A shuttle's position is read from a magnetic tape by a head that travels with it. This part holds the tape along the front of the shuttle's steel bed. Datum, in mm: the upper front edge of the bed at its middle, x downstream.
- Bed: flat ground top; M3 threads in its front face at x -108.5 and 102.5, 3.7 below the top. The M4 screws that hold the bed down stand 5 behind the edge, at x ±24, ±72 and ±120; their heads are 7 wide and lie 0.2 below the top.
- Tape: 10 wide, 1.5 thick, self-adhesive, cut to length. It must lie straight.
- Head: 25.4 long, its middle travelling from x -104.5 to 79.5. Its underside is 2.5 above the bed's top, and it reaches from 2 to 10.8 in front of the bed. The gap to the tape is to be 0.8.
- Room: the base plate is 9 below the bed's top, and a cable chain runs 22 in front of the bed.
- Dry room, 15 to 35 °C. The builder needs 120 a year.

The reading gap depends on the tape's height, so the bar hangs on the bed's ground top instead of relying on its screws. A lip reaches 2.5 mm over the edge and lies on that face. It covers the heads of the bed's screws by 1 mm, so the bar goes on after they are tight and comes off before they are loosened. The tape's seat is then 0.2 mm above the bed and the tape's top 1.7 mm, which leaves the head its 0.8 mm.

The seat is 10 mm wide. Behind it a fence, as high as the tape, gives a straight edge to lay it against.

The head sweeps 184 + 25.4 = 209 mm. A length of 250 mm, centred at x -3, keeps tape under the whole head, with about 10 mm to spare at the upstream end.

Two M3 screws pass through from the front, with their heads sunk 3.2 mm. They sit 105.5 mm from the bar's middle, where the bed has its threads. A second pair of holes, 63 mm from the middle, would find no threads behind it, at x -66 and 60, and would hold nothing; the two screws hold the bar.

A year's need is only 120 × 0.25 = 30 m, too little for an extrusion die. The bar is milled from aluminium, with tape seat and holes in one set-up, and anodised.

The model, in build123d:

```python
"""Scale bar. Origin at the foot of the face that meets the bed; the lip lies on the bed and guides the tape."""

from build123d import *

FRONT = (0, -1, 0)
HANGS = (Align.CENTER, Align.CENTER, Align.MAX)
CUT = Mode.SUBTRACT
SIDES = (-1, 1)
CLEARANCE = {1.6: 1.8, 2: 2.4, 3: 3.4, 4: 4.5, 5: 5.5, 6: 6.6}
COUNTERBORE = {3: 6, 4: 8, 5: 10, 6: 11}
LEAD_IN = 0.4
BASE_T = 10
BED_T = 9
BED_Z = BASE_T + BED_T
SCALE_L = 250
SCALE_W = 11.5
SCALE_Z = 11.5
SCALE_H = 7.7
SCALE_LIP = 2.5
SCALE_SCREW_X = 105.5
SCALE_SCREW_Z = 15.3
SCALE_SINK = 3.2
TAPE_W = 10
TAPE_T = 1.5


def facing(way, place):
    """A location whose z points the given way."""
    return Plane(place, z_dir=way).location


def on_face(way, places):
    """Places on a face that looks the given way."""
    return Locations(*[facing(way, p) for p in places])


def bore(d, depth):
    Cylinder(d / 2, depth, align=HANGS, mode=CUT)


def counterbored(size, sink, through):
    bore(CLEARANCE[size], through)
    bore(COUNTERBORE[size], sink)


def lead_in(d):
    Cone(0, d / 2 + LEAD_IN, d / 2 + LEAD_IN, align=HANGS, mode=CUT)


def outline(*corners):
    """A closed outline in a sketch, whichever way round it is given, with the radii and chamfers of its corners."""
    points = [corner[:2] for corner in corners]
    area = sum(a[0] * b[1] - b[0] * a[1] for a, b in zip(points, points[1:] + points[:1]))
    Polygon(*(points if area > 0 else points[::-1]), align=None)
    for x, y, size in (corner for corner in corners if any(corner[2:])):
        (fillet if size > 0 else chamfer)(vertices().sort_by_distance((x, y, 0))[0], abs(size))


lip, top, fence = BED_Z - SCALE_Z, SCALE_H + TAPE_T, TAPE_W - SCALE_W
with BuildPart() as part:
    with BuildSketch(Plane.YZ):
        outline((0, 0), (0, lip), (SCALE_LIP, lip), (SCALE_LIP, top), (fence, top), (fence, SCALE_H), (-SCALE_W, SCALE_H), (-SCALE_W, 0))
    extrude(amount=SCALE_L / 2, both=True)
    with on_face(FRONT, [(s * SCALE_SCREW_X, -SCALE_W, SCALE_SCREW_Z - SCALE_Z) for s in SIDES]):
        counterbored(3, SCALE_SINK, SCALE_W)
        lead_in(COUNTERBORE[3])

result = part.part
```
